Inside a drone's body, a 9 g flight controller has to sit above the power board. Design the plate that carries it. Datum: the plate's middle. Four M2.5 standoffs come up from below on a 50 x 42 mm rectangle, 50 along x. The controller stands on four M2 screws on a 30.5 mm square, with its own soft grommets. Leads rise from sockets on the board below at x = 22.3 and x = −22.8, both at y = 0, and must pass. Cable plugs stand past the plate with their near faces at y = ±29.4, and the body's walls are at x = ±34.5. A 20 g knock puts about 2 N on the plate. It must not conduct, since it lies over a live circuit board. The place is dry. 80 a year, and we can't cut carbon fibre.

With 2 N to carry, stiffness is easy; insulation and cheap cutting matter more. Phenolic laminate, 1.5 mm thick, doesn't conduct and is routed from sheet in one setting with no tooling.

The outline is 57 x 49 mm. It leaves 3.5 mm from the standoff holes' centres to the edges, 4.9 mm to the plugs and 6 mm to the body's walls. Holes are 2.7 mm for the M2.5 screws and 2.2 mm for the M2.

Two windows of 6 x 26 mm at x = ±22.5 let the leads come straight up. They leave 3 mm of plate outside them and over 4 mm to the controller's holes. A 20 mm square window in the middle takes out weight where nothing bears. All inner corners are rounded for the cutter.

The part in CadQuery (millimetres):

```python
"""Chassis plate."""

import cadquery as cq

BOARD_HOLES = (50, 42)
PLATE = (57, 49, 1.5)
FC_PITCH = 30.5


def rounded(size, radius):
    return (
        cq.Workplane("XY")
        .rect(size[0], size[1])
        .extrude(PLATE[2])
        .edges("|Z")
        .fillet(radius)
    )


def plate_windows():
    return [rounded((20, 20), 3), *[rounded((6, 26), 2.5).translate((s * 22.5, 0, 0)) for s in (1, -1)]]


part = rounded(PLATE, 3.5)
for window in plate_windows():
    part = part.cut(window)

result = (
    part.faces(">Z")
    .workplane(origin=(0, 0, PLATE[2]))
    .rarray(*BOARD_HOLES, 2, 2)
    .hole(2 * 1.35)
    .faces(">Z")
    .workplane(origin=(0, 0, PLATE[2]))
    .rarray(FC_PITCH, FC_PITCH, 2, 2)
    .hole(2 * 1.1)
)
```
